A crank with an eccentric rocks the thigh of a walking toy. The part wanted here is the follower that passes this motion to the thigh.

- Eccentric: acetal, 15 mm across, 4.5 mm throw. Its crank's axis is 22 mm from the hip axis, 17° forward of the thigh's own line extended upward when the thigh is in mid-swing.
- Thigh: a 7.2 mm tube on the hip axis, and a screw boss for a 2.2 mm screw 24 mm below and 2.6 mm behind it, along the thigh's line.
- It lies on a flat face of the thigh; 2.5 mm further out other parts begin, but the screw's head has 5 mm.
- Two round bosses of the thigh, 7.3 mm across, stand up through the follower's layer: one 26 mm below and 4.5 mm in front of the hip axis, one 9.5 mm below and 8 mm in front, along the thigh's line.
- A link with 6.8 mm eyes runs parallel to the hip–knee line, 10 mm behind it measured level. As the thigh swings, that is 10 to 9 mm square to the line, and the upper eye's centre moves from 0.3 to 4.3 mm above the hip axis, along the thigh's line.
- Push from the eccentric: 53 N when the drive's clutch slips. At the ends of the swing the clutch can't slip, so more strength is welcome.
- About one stroke a second, greased.
- 300,000 a year, the same piece for left and right.

With 2.5 mm of depth the follower has to be a flat plate, and the load decides its material. With the eccentric at its highest, a prong 3.5 mm wide and 1.5 mm thick is pushed 10.5 mm from its weakest section and sees 53 × 10.5/3.06 = 182 MPa. Moulded acetal of that size would break. S355 has margin. At the ends of the swing the push comes lower on the prong, which then starts to yield at about 180 N.

So it is pierced and blanked from 1.5 mm sheet, tumbled and zinc plated. A flat blank can be turned over for the other leg.

The slot is 15.24 mm wide, 0.24 more than the eccentric. Its floor lies 0.4 mm below the eccentric's lowest point, and the prongs reach 28.5 mm from the hip, past the eccentric's centre at its highest. The slot leans 17° forward. A 7.45 mm hole sits over the hip tube and a tail runs down to one screw, kept narrow at the rear to clear the link and at the front to clear the thigh's two bosses.

The part in CadQuery (millimetres):

```python
"""Hip fork. It sits on the thigh's hip tube and is screwed down at its tail; the eccentric runs between its prongs."""

import math
import cadquery as cq

CLEARANCE = 2.4
CRANK = (0, 22)
THROW = 4.5
ECCENTRIC_D = 15
FORK_ANGLE, FORK_L, PRONG, FORK_Y = 17, 28.5, 3.4, (18.4, 19.9)
HIP_TUBE = 7.2


def polar(r, angle):
    return r * math.cos(math.radians(angle)), r * math.sin(math.radians(angle))


def swung(p, angle):
    return polar(math.hypot(p[0], p[1]), math.degrees(math.atan2(p[1], p[0])) + angle)


def paired(half):
    """An outline from its right half, given upward."""
    return half + [(-p[0], *p[1:]) for p in half[::-1] if p[0]]


def rim(outline):
    """The outline as a wire, its corners rounded."""
    corners, arcs = [cq.Vector(x, y) for x, y, r in outline], []
    for k, c in enumerate(corners):
        a, b = (corners[k - 1] - c).normalized(), (corners[(k + 1) % len(corners)] - c).normalized()
        half, r = a.getAngle(b) / 2, outline[k][2]
        arcs.append((c + a * (r / math.tan(half)), c + (a + b).normalized() * (r / math.sin(half) - r), c + b * (r / math.tan(half))))
    wire = cq.Workplane("XY").moveTo(arcs[-1][2].x, arcs[-1][2].y)
    for start, middle, end in arcs:
        wire = wire.lineTo(start.x, start.y).threePointArc((middle.x, middle.y), (end.x, end.y))
    return wire.close()


FORK_SCREW = (-2.6, -24)
FORK_HALF, FORK_ROOT = ECCENTRIC_D / 2 + 0.12, CRANK[1] - THROW - ECCENTRIC_D / 2 - 0.4
PRONG_SIDE = [(5.8, 3, 3), (FORK_HALF + PRONG, 11.5, 6), (FORK_HALF + PRONG, FORK_L, 1.5), (FORK_HALF, FORK_L, 0.8), (FORK_HALF, FORK_ROOT, FORK_HALF - 0.1)]
FORK = [swung(p, -FORK_ANGLE) + p[2:] for p in paired(PRONG_SIDE)] + [(-5.8, 1, 3), (-5.8, -27.2, 2.8), (0.4, -27.2, 2.8), (0.6, -15, 6), (6.2, -2.4, 3)]
FORK_HOLES = [((0, 0), HIP_TUBE + 0.25), (FORK_SCREW, CLEARANCE)]

fork = rim(FORK).extrude(FORK_Y[1] - FORK_Y[0])
for p, d in FORK_HOLES:
    fork = fork.faces(">Z").workplane(origin=(0, 0, 0)).pushPoints([p]).hole(d)

result = fork
```
